Three butterfly valves steer the exhaust gas through each cabinet. I need their closing disc, 120 a year.

Datum: the point where the duct's axis crosses the stem's. The disc shuts against a rubber liner with a bore of 96, 40 long. The ducts on both sides have a bore of 100, and the open disc may reach into them. A 12 mm stem runs across the bore. A 4 mm cross pin, 18 long, locks disc and stem together, 25 from the datum on the actuator's side.

The actuator turns the disc by 90° in about a second, with 12 N m rated and 18 at most. It has to push the disc into the rubber with that, so friction must stay well below 12. A shut disc holds back up to 6 kPa.

The gas is wet, at 25 to 80 °C, and carries nitrogen oxides and traces of acid.

A thin plate with a thick hub across it wastes metal if it is cut from solid: an 18 mm blank would lose over 70%. At 120 a year it is investment-cast in 316L, which stands the wet, acid gas. Only the fits are then finished: stem bore and pin hole are reamed and the rim is ground.

Rim and hub ends lie on one sphere of 96.8 diameter. That squeezes the 96 liner by 0.4 all round, and one grinding operation finishes them all.

The plate is 5 thick and thins to 2 at the rim. A narrow rim pushes less rubber aside; I estimate 8 N m to enter the seat, still to be tested. Gas load is slight: 0.006 × 7360 mm² = 44 N.

The hub is 18 across, as long as the pin, and leaves 3 mm of wall round the 12 bore. At 18 N m the pin presses on each wall with 18,000 / (2 × 7.5) = 1200 N. Over 3 × 4 mm that is 100 MPa, below the steel's yield.

The part in CadQuery (millimetres):

```python
"""Valve disc."""

import cadquery as cq

SEAT_D = 102
SEAT_BORE = 96
SEAT_SQUEEZE = 0.4
STEM_D = 12
DISC_T = 5
DISC_HUB_D = 18
DISC_PIN_D = 4
DISC_PIN_X = 25
DISC_RIM_T, DISC_BEVEL = 2, 10


def disc_blank(radius):
    """The rim and the ends of the hub lie on one sphere; the narrow rim should enter the seat with about 8 N m, an estimate still to be tested."""
    half = [(0, DISC_T / 2), (SEAT_BORE / 2 - DISC_BEVEL, DISC_T / 2), (SEAT_BORE / 2 - 1, DISC_RIM_T / 2), (SEAT_D / 2, DISC_RIM_T / 2)]
    disc = (
        cq.Workplane("XZ")
        .polyline(half + [(r, -z) for r, z in half[::-1]])
        .close()
        .revolve(360, (0, 0, 0), (0, 1, 0))
    )
    hub = cq.Workplane("YZ", origin=(-SEAT_D / 2, 0, 0)).circle(DISC_HUB_D / 2).extrude(SEAT_D)
    ball = cq.Workplane("XY").sphere(radius).rotate((0, 0, 0), (0, 0, 1), 45)
    return disc.union(hub).intersect(ball)


stem = cq.Workplane("YZ", origin=(-SEAT_D / 2, 0, 0)).circle(STEM_D / 2).extrude(SEAT_D)
pin = cq.Workplane("XY", origin=(DISC_PIN_X, 0, -DISC_HUB_D / 2)).circle(DISC_PIN_D / 2).extrude(DISC_HUB_D)

result = disc_blank(SEAT_BORE / 2 + SEAT_SQUEEZE).cut(stem).cut(pin)
```
